At each end of a laser cutter's two side beds, a pleated bellows slides out over a 1 m nose. We need the track for its outer edge there. Measure across from the bed's middle and up from the floor. The bellows' outer leg is 32 mm wide, from 128 to 160 mm, and slides at 426 mm height. It must also be guided sideways at 160 mm. The opposite guide face is 270 mm away and the bellows is 268 mm wide. The track joins the bed's own track at one end and meets an upright end plate 992 mm further on; it can be fixed at both. There is nothing to rest on between. The bellows weighs 14 kg, but allow for a fitter leaning on mid-span with 500 N. The hall is dusty. We need 160 a year.

The bellows needs a floor and a side wall, which is what a rolled angle is. I take 50 x 40 x 5 mm in S235, sawn to 992 mm and welded at both ends. It needs no other work and is painted with the bed.

The 40 mm leg lies flat. Inside the upright it leaves 35 mm of track for the 32 mm bellows leg. But a rolled angle of this size has a root radius of about 4 mm. A square-cornered leg would have to keep 4 mm away from the upright, and the bellows has only 270 - 268 = 2 mm of side play, so it would ride up on the radius. I therefore ask the bellows' designer to order it with the lower outer corners of its pleats cut back 5 mm at 45 degrees. The cut clears the radius and leaves 32 - 5 = 27 mm of the leg to slide on the track. The 50 mm leg stands outboard with its inner face at 160 mm and guides the bellows.

The fitter sets the strength. 500 N at mid-span gives 500 x 992 / 4 = 124 N m. An angle bends askew under a vertical load, which leaves about 2,300 mm³ at the upright's top edge. That is 54 MPa, well below the 235 MPa at which S235 yields. The track sags about 0.7 mm and moves about 0.5 mm outward. No bracket is needed underneath, where slag and dust would collect.

The part in CadQuery (millimetres):

```python
"""Nose ledge, along y from its middle; the rolled root radius of 4 is left off. The bellows' corners must be cut back 5 to clear it.

x = 0 is the upright's outer face, 165 from the bed's middle, and x runs toward the bed. z = 0 is the underside, 421 above the floor.
"""

import cadquery as cq

LEDGE = (40, 50)
LEDGE_T = 5
NOSE = 1000
NOSE_T = 8

NOSE_L = NOSE - NOSE_T

width, height = LEDGE

result = (
    cq.Workplane("XZ")
    .polyline([(0, 0), (width, 0), (width, LEDGE_T), (LEDGE_T, LEDGE_T), (LEDGE_T, height), (0, height)])
    .close()
    .extrude(NOSE_L / 2, both=True)
)
```
